The handle of a golf trolley folds on a toothed hinge, and when its knob is loosened the parts must stay on one axis while they part and turn. Measured along the hinge from the mast's centreline, the mast's barrel has a 26 mm bore from 9 to 24.5 mm, the bag bow's ring has one from 23.5 to 28.5 mm, and the handle's barrel has one from 27.5 to 66 mm, each counted to the tips of the meshing teeth; all are stainless steel. This part belongs to the mast and centres the other two, which slide up to 2.4 mm along it. An M10 stud with a 14 mm spring round it and six control wires, 1.3 mm each, pass through its middle. The handle weighs about 1 kg. The hinge gets wet and is seldom greased; 2,000 a year.

Two stainless parts have to slide and turn on this one without grease, and stainless on stainless would gall. Free-cutting brass C360 runs well against them and turns quickly.

The sleeve is 55 mm long, from 9 to 64 mm. Its first part is 26.05 mm across and is pressed into the mast's barrel. From 23 mm on it is 25.93 mm, which leaves 0.07 mm of play for ring and handle. It reaches 36.5 mm into the handle's barrel, so the handle can't tilt or drop off when the teeth part.

The bore is 23 mm. That leaves 1.5 mm of wall, and 4.5 mm round the spring for the wires. Both ends of the bore are chamfered so that they don't cut the insulation. A taper 2 mm long at the free end leads the ring and the handle on.

CAD program (CadQuery, mm):

```python
"""Hinge sleeve."""

import cadquery as cq

LEAD_IN = 0.5
RING_EDGE = 0.2
BARREL_BORE = 26
PILOT_FROM, PILOT_SEAT_TO, PILOT_TO, PILOT_BORE, PILOT_PRESS, PILOT_PLAY, PILOT_LEAD = 9, 23, 64, 23, 0.05, 0.07, 1  # the hinge's sleeve

PILOT_SEAT_R, PILOT_R = (BARREL_BORE + PILOT_PRESS) / 2, (BARREL_BORE - PILOT_PLAY) / 2
PILOT_OUTSIDE = [(PILOT_SEAT_R - RING_EDGE, PILOT_FROM), (PILOT_SEAT_R, PILOT_FROM + PILOT_LEAD), (PILOT_SEAT_R, PILOT_SEAT_TO - LEAD_IN), (PILOT_R, PILOT_SEAT_TO),
                 (PILOT_R, PILOT_TO - 2 * PILOT_LEAD), (PILOT_R - 0.7, PILOT_TO)]
PILOT_INSIDE = [(PILOT_BORE / 2 + 0.4, PILOT_FROM), (PILOT_BORE / 2, PILOT_FROM + 0.4), (PILOT_BORE / 2, PILOT_TO - 0.4), (PILOT_BORE / 2 + 0.4, PILOT_TO)]

pilot = (
    cq.Workplane("XZ")
    .polyline(PILOT_OUTSIDE + PILOT_INSIDE[::-1])
    .close()
    .revolve(360, (0, 0, 0), (0, 1, 0))
)

result = pilot
```
